- Upright track, on each side of a lift carriage, for the post of a load presser.
- Datum: the lower roller's axis at the bottom of its travel (z = 0).
- Rollers: two on each post, 77.7 mm in diameter and 23 wide, 230 mm apart. Both travel 630 mm upward.
- Load: up to 3.6 kN on each roller, forward on one and backward on the other.
- The rollers stand out sideways from the post, toward the carriage. The rail's back goes against a steel side plate 15 mm thick.
- Between that plate and the post's roller carrier there are 55 mm.
- Sideways, a pad on the end of each roller's stub runs on the inner face of the rail's web. Hooks on the post reach round a steel fin, 10 mm thick and 35 wide, which stands along the whole outer face of the flange nearer the load, 30 mm from the rail's back.
- A foot that carries the presser's cylinder closes the rail's lower end, below z = −39.
- The upper end is open, so that the post can be lowered in.
- 120 a year; no machining of the track is wanted.

The rollers push forward and backward, so each needs a face on both sides: a channel. I take a rolled mast channel in S355, 111 x 50 mm with 16 mm walls. Its flanges leave a 79 mm track, 1.3 mm over the roller, which takes up the rolling tolerance without machining. It fills 50 of the 55 mm and leaves 5 mm of air to the carrier.

3.6 kN acts about 20 mm from the web. Spread over 60 mm of flange, it bends the 16 mm wall at about 29 MPa.

The rail runs from z = −40 to 880, so it is 920 mm long. At the bottom the roller just clears the foot. At the top the upper roller's axis stops at 860, still 20 mm inside the end, so its line of contact never leaves the flange.

It is sawn square at both ends and has no holes; the side plate, the foot and the fin are welded to it.

The model, in CadQuery:

```python
"""Guide rail. Its lower end lies on z = 0 here, which is z = -40 from the lower roller's axis.

GUIDE_BOTTOM and GUIDE_TOP are heights above the floor with the carriage down.
"""

import cadquery as cq

RAIL_W, RAIL_H, RAIL_WALL = 111, 50, 16  # one rolled channel for mast and guides
GUIDE_BOTTOM = 120
GUIDE_TOP = 1040

# The back of the web lies on x = 0, the flanges point to +x.
result = (
    cq.Workplane("XY")
    .polyline([
        (0, -RAIL_W / 2),
        (RAIL_H, -RAIL_W / 2),
        (RAIL_H, RAIL_WALL - RAIL_W / 2),
        (RAIL_WALL, RAIL_WALL - RAIL_W / 2),
        (RAIL_WALL, RAIL_W / 2 - RAIL_WALL),
        (RAIL_H, RAIL_W / 2 - RAIL_WALL),
        (RAIL_H, RAIL_W / 2),
        (0, RAIL_W / 2),
    ])
    .close()
    .extrude(GUIDE_TOP - GUIDE_BOTTOM)
)
```
